The legs of a field robot hang under slotted aluminium beams and are shifted sideways for each row spacing. This part sits inside the slot and takes the screws that clamp a leg.

- Slot: mouth 10.3 mm, lips 4.5 mm thick, room behind them 20.3 mm wide and 9 mm high.
- The only way in is a window 208 × 20 mm in the middle of the beam.
- Screws from below, measured from the outer clamping screw: M8 at 0 and 170 mm, and on some beams an M8 thumb screw at 45 mm.
- Each leg uses two beams. The same part should serve left and right legs.
- Load: up to about 4 kN pull on one beam, besides the screws' preload. It comes when a caster is stopped at full speed: 1030 N at its axle, 1025 mm under the beams, which lie 265 mm apart.
- The screws are loosened and tightened every season, in wet and dirt.
- Quantity: 96 a year.

One bar for all of a leg's screws in one beam keeps the threads at their pitch while the leg slides; loose nuts would wander apart.

The bar is 198 × 19 mm. It passes the window with 5 mm to spare at each end and rests on each lip over a width of about 4.3 mm. At 8 mm thick it has 1 mm of play in the slot and gives each M8 screw a thread as long as its diameter.

All three threads are in every bar, so there is one part to stock. Turned end for end, it serves the other side.

The threads are used again and again, so I choose S355 steel over aluminium. The outline is laser-cut with 3 mm corners that do not catch in the slot, the holes are tapped through, and zinc plating keeps off rust.

CAD program (FreeCAD, mm):

```python
"""Slot bar. Slides in a beam's slot, where two hanger screws draw it against the lips.
Drawn upside down: the face on the lips is z = 0, and the screws come from +z. The origin is in the bar's middle, with the outer screw at x = 85."""

import FreeCAD as App
import Part
from FreeCAD import Vector

HANGER_X = (0, -170)
KNOB_X = -45
SLOT_BAR_W, SLOT_BAR_T, SLOT_BAR_PAST = 19, 8, 14


def tapped(at, along, size, depth):
    """A thread over depth."""
    return Part.makeCylinder(size / 2, depth, Vector(*at), Vector(*along))


SLOT_BAR_PITCH = HANGER_X[0] - HANGER_X[1]
SLOT_BAR_HOLES = [tapped((SLOT_BAR_PITCH / 2 + x, 0, 0), (0, 0, -1), 8, SLOT_BAR_T + 2.5) for x in (*HANGER_X, KNOB_X)]


def slot_bar_blank():
    length = SLOT_BAR_PITCH + 2 * SLOT_BAR_PAST
    blank = Part.makeBox(length, SLOT_BAR_W, SLOT_BAR_T, Vector(-length / 2, -SLOT_BAR_W / 2, -SLOT_BAR_T))
    upright = [e for e in blank.Edges if e.BoundBox.ZLength > SLOT_BAR_T / 2]
    return blank.makeFillet(3, upright)


bar = slot_bar_blank().cut(SLOT_BAR_HOLES)

result = bar
Part.show(result)
```
